- Purpose: a closed electrical loop round part of an AC relay's pole. Its induced current delays the flux there, so the armature doesn't buzz at 50 or 60 Hz.
- Datum: the pole's axis and its finished face.
- Pole: 6.5 mm in diameter, with a straight slot 1.5 mm wide and 1.88 deep across it. The slot's middle is 0.7 mm to one side of the axis. The loop goes round the larger part.
- Two lips of the pole, each 2 mm long, are staked over the loop in the slot, from 0.18 to 0.38 below the face. Nothing may stand above the face, where the armature lands.
- Behind the pole a plastic flange begins 2.48 below the face.
- The coil beside it may reach 100 °C.
- Needed: 500,000 a year.

Low resistance is the whole point, so the ring is copper, and it is blanked in one piece because a joint would add resistance.

It is 1.5 mm thick. That fills the slot from its floor to the underside of the lips, 0.38 mm below the face, and leaves 0.6 mm to the plastic flange.

The straight bar is 1.45 mm wide, to drop into the 1.5 mm slot. The round web has the same width, so no place throttles the current: 1.45 x 1.5 = 2.2 mm² all round. Over a mean path of about 22 mm that gives roughly 0.17 mΩ at 20 °C, and 0.23 mΩ once the coil has warmed the ring to 100 °C. Webs about as wide as the strip is thick are also what a piercing punch can cut cleanly.

The opening follows a 6.6 mm circle, 0.05 mm a side over the pole. The outer corners are rounded to 0.6 mm.

The part in FreeCAD (millimetres):

```python
"""Shading ring. A closed copper loop round the part of the pole that is further from the armature's hinge.

The origin is on the pole's axis at the slot's floor, 1.88 below the finished face; z rises toward the face, y points to the hinge."""

import math

import FreeCAD as App
import Part
from FreeCAD import Vector

FIT = 0.1
POLE_D = 6.5
RING_T = 1.5
RING_WEB = 1.5
RING_OFFSET = 0.7  # the ring's slot lies off the core's axis toward the hinge, so that the ring shades the larger part of the pole


def segment(radius, y):
    """A disc of the ring's thickness, cut off straight above y."""
    x = math.sqrt(radius**2 - y**2)
    start = Vector(-x, y, 0)
    end = Vector(x, y, 0)
    arc = Part.Arc(start, Vector(0, -radius, 0), end).toShape()
    chord = Part.LineSegment(end, start).toShape()
    return Part.Face(Part.Wire([arc, chord])).extrude(Vector(0, 0, RING_T))


ring = segment(POLE_D / 2 + RING_WEB, RING_OFFSET + RING_WEB / 2)
corners = [e for e in ring.Edges if e.BoundBox.ZLength > RING_T / 2]
ring = ring.makeFillet(0.6, corners)
ring = ring.cut(segment((POLE_D + FIT) / 2, RING_OFFSET + (FIT - RING_WEB) / 2))

result = ring
Part.show(result)
```
